A robot's head mast rides outside the tower, while the carriage that moves it runs inside. This block bridges the two through a slot in the tower's front.

- Carriage plate and mast are parallel, with facing surfaces 51 mm apart.
- Four M5 screws run from the mast into the plate, 48 mm apart across and 36 in height.
- Both plates have a 16 mm hole in the middle of that pattern, for the leads of camera, servos and lidar.
- The slot is 88 mm wide; the block slides along it and must not touch.
- A push on the head brings up to 8 N m of tilt.
- 50 of them a year.

All the block has to do is keep two plates parallel and 51 mm apart, so the long screws clamp it and it needs no threads of its own.

A face of 64 x 54 mm puts metal round all four screws and leaves 12 mm to each side of the slot. Tilting by 8 N m over the 36 mm between screw rows pulls about 220 N, shared by two M5 screws; the wide face keeps the joint shut.

The middle is open, 30 x 36 mm. The leads pass there with room to spare, and it saves about 140 g on a part that the lift carries. Its corners have an 8.5 mm radius, so a 16 mm cutter can clear the full depth.

It is milled from 6061-T6, with both end faces cut flat and parallel, since they set how upright the mast stands.

CAD program (OpenSCAD, mm):

```openscad
// Mast block.

$fn = 96;

SHEET = 2;
SIDE_SLOT = [-150, -80];
RAIL_X = SIDE_SLOT[1] + SHEET;
BLOCK_H = 30;
PLATE_T = 12;
PLATE_X = RAIL_X - BLOCK_H - PLATE_T;
MAST_X = -179;
MAST_T = 8;
NECK = [64, 54];
NECK_BOLTS = [48, 36];
CLEAR_5 = 5.5;
NECK_L = PLATE_X - MAST_X - MAST_T;
eps = 0.01;

module rectangle(size, radius) {
    offset(r = radius)
        square([size[0] - 2 * radius, size[1] - 2 * radius], center = true);
}

module grid(size) {
    for (x = [-size[0] / 2, size[0] / 2], y = [-size[1] / 2, size[1] / 2])
        translate([x, y, 0])
            children();
}

module neck() {
    difference() {
        linear_extrude(NECK_L)
            rectangle(NECK, 5);

        translate([0, 0, -eps])
            linear_extrude(NECK_L + 2 * eps)
                rectangle([30, 36], 8.5);

        grid(NECK_BOLTS)
            translate([0, 0, -eps])
                cylinder(d = CLEAR_5, h = NECK_L + 2 * eps);
    }
}

neck();
```
